- Insulates the solder side of a drone's power board, and keeps its battery lugs apart and from turning. 22 V, 216 A at peak.
- Datum: the board's underside, z = 0, with the craft's centre as origin. The board is 1.6 mm thick, a hexagon 78 mm to its corners with a tail to y = 76. It can be slotted for this part.
- Solder pins reach z = −1.
- Fixing points: M3 posts above the board at (±41, ±24).
- Four terminals at x = ±8 and ±24, y = 69, with plus and minus alternating. Ring lugs 11 mm wide sit under them. Their 7.5 mm barrels run to y = 88, and the screw heads reach z = −7.
- Below: a payload carrier whose nuts can rise to z = −4.4 at (±25.5, ±26), and the ends of their screws to z = −3.9; and the belly's floor at z = −8.4.
- 300 a year.

With full pack current beside it, the guard has to insulate and not feed a fire: flame-retardant PC-ABS, moulded as a flat tray.

The tray's floor is 1.5 mm thick, from z = −2.1 to −3.6. That is 1.1 mm under the solder pins and, with the carrier at its highest, 0.8 over its nuts and 0.3 over the ends of their screws. Four 6.4 mm bosses reach up to the board round its screws.

Round the terminals the floor is left out, and five 2 mm walls form four cells. They run to y = 92, past the lugs' barrels, so a lug that turns soon meets a wall with its barrel. They reach down to z = −7.6, below the screw heads and 0.8 above the belly.

Neighbours are always of opposite polarity, so the three inner walls also rise through slots in the board, 4 mm above its top.

The part in CadQuery (millimetres):

```python
"""Board guard. The board lies on z = 0."""

import math
import cadquery as cq

DRAFT = 0.75
LEAN = math.tan(math.radians(DRAFT))
CLEAR = {2.2: 2.5, 3: 3.4, 4: 4.5, 5: 5.5}  # clearance holes
POWER_R = 78
POWER_POST = (41, 24)
POWER_TAIL = (29, 76)
TERMINAL_PITCH = 16
GUARD_WALL, GUARD_GAP, GUARD_BOSS = 1.5, 2.1, 6.4  # its floor stays 1.1 under the solder pins
BARRIER_T, BARRIER_Y, BARRIER_DROP = 2, (61.5, 91), 7.6  # the cells' walls reach past the lugs' barrels and below their screws' heads
FIN_Y = 65
FIN_H = 5.6


def four(x, y):
    return [(x, y), (-x, y), (-x, -y), (x, -y)]


def both_sides(half):
    """An outline from the corners of its right half."""
    return [*half, *((-x, y) for x, y in half[::-1])]


def turned(point, angle):
    """A point turned about the origin by an angle in degrees."""
    c, s = math.cos(math.radians(angle)), math.sin(math.radians(angle))
    return (point[0] * c - point[1] * s, point[0] * s + point[1] * c, *point[2:])


BARRIERS = [k * TERMINAL_PITCH for k in range(-2, 3)]


def power_outline():
    corners = [turned((POWER_R, 0), a) for a in (-60, 0, 60)]
    points = both_sides([*corners, POWER_TAIL])
    return cq.Sketch().polygon([*points, points[0]]).vertices().fillet(8).reset()


def fins(grown=0.0):
    """The guard's three walls between the poles, where they pass the board."""
    width = BARRIER_T + 2 * grown
    return (
        cq.Workplane("XY")
        .pushPoints([(x, (FIN_Y + BARRIER_Y[1]) / 2) for x in BARRIERS[1:-1]])
        .slot2D(BARRIER_Y[1] - FIN_Y + width, width, 90)
        .extrude(FIN_H, taper=DRAFT)
    )


waist, back = cq.Plane.named("XY", (0, 0, -GUARD_GAP)), BARRIER_Y[0] + GUARD_WALL

# floor, rim and bosses
guard = cq.Workplane(waist).placeSketch(power_outline()).extrude(-GUARD_WALL, taper=DRAFT)
rim = power_outline().wires().offset(-GUARD_WALL, mode="s").reset()
guard = guard.union(cq.Workplane(waist).placeSketch(rim).extrude(GUARD_GAP))
guard = guard.union(
    cq.Workplane("XY")
    .pushPoints(four(*POWER_POST))
    .circle(GUARD_BOSS / 2)
    .extrude(-GUARD_GAP, taper=-DRAFT)
)

# room for the terminals
guard = guard.cut(
    cq.Workplane("XY")
    .box(2 * BARRIERS[-1], 40, 20, centered=(True, False, True))
    .translate((0, back - GUARD_WALL / 2, 0))
)

# the cells' walls above the waist, drawn as one comb
half_t = BARRIER_T / 2
cells = (
    cq.Workplane(waist)
    .moveTo(BARRIERS[0] - half_t, BARRIER_Y[0])
    .lineTo(BARRIERS[-1] + half_t, BARRIER_Y[0])
)
for x in BARRIERS[::-1]:
    cells = cells.lineTo(x + half_t, BARRIER_Y[1]).threePointArc(
        (x, BARRIER_Y[1] + half_t), (x - half_t, BARRIER_Y[1])
    )
    if x > BARRIERS[0]:
        cells = cells.lineTo(x - half_t, back).lineTo(x - TERMINAL_PITCH + half_t, back)
guard = guard.union(cells.close().extrude(GUARD_GAP, taper=DRAFT))

# the cells' walls below the waist
drop = BARRIER_DROP - GUARD_GAP
below = (
    cq.Workplane(waist)
    .center(0, BARRIER_Y[0] + GUARD_WALL / 2)
    .rect(2 * BARRIERS[-1] + BARRIER_T, GUARD_WALL)
    .extrude(-drop, taper=DRAFT)
)
barrier = (
    cq.Workplane(waist)
    .moveTo(-half_t, BARRIER_Y[0])
    .lineTo(half_t, BARRIER_Y[0])
    .lineTo(half_t, BARRIER_Y[1])
    .threePointArc((0, BARRIER_Y[1] + half_t), (-half_t, BARRIER_Y[1]))
    .close()
    .extrude(-drop, taper=DRAFT)
)
for x in BARRIERS:
    below = below.union(barrier.translate((x, 0, 0)))
guard = guard.union(below)

guard = guard.union(fins(-GUARD_GAP * LEAN))

# screw holes
guard = guard.cut(
    cq.Workplane("XY")
    .pushPoints(four(*POWER_POST))
    .circle(CLEAR[3] / 2)
    .extrude(-BARRIER_DROP)
)

result = guard
```
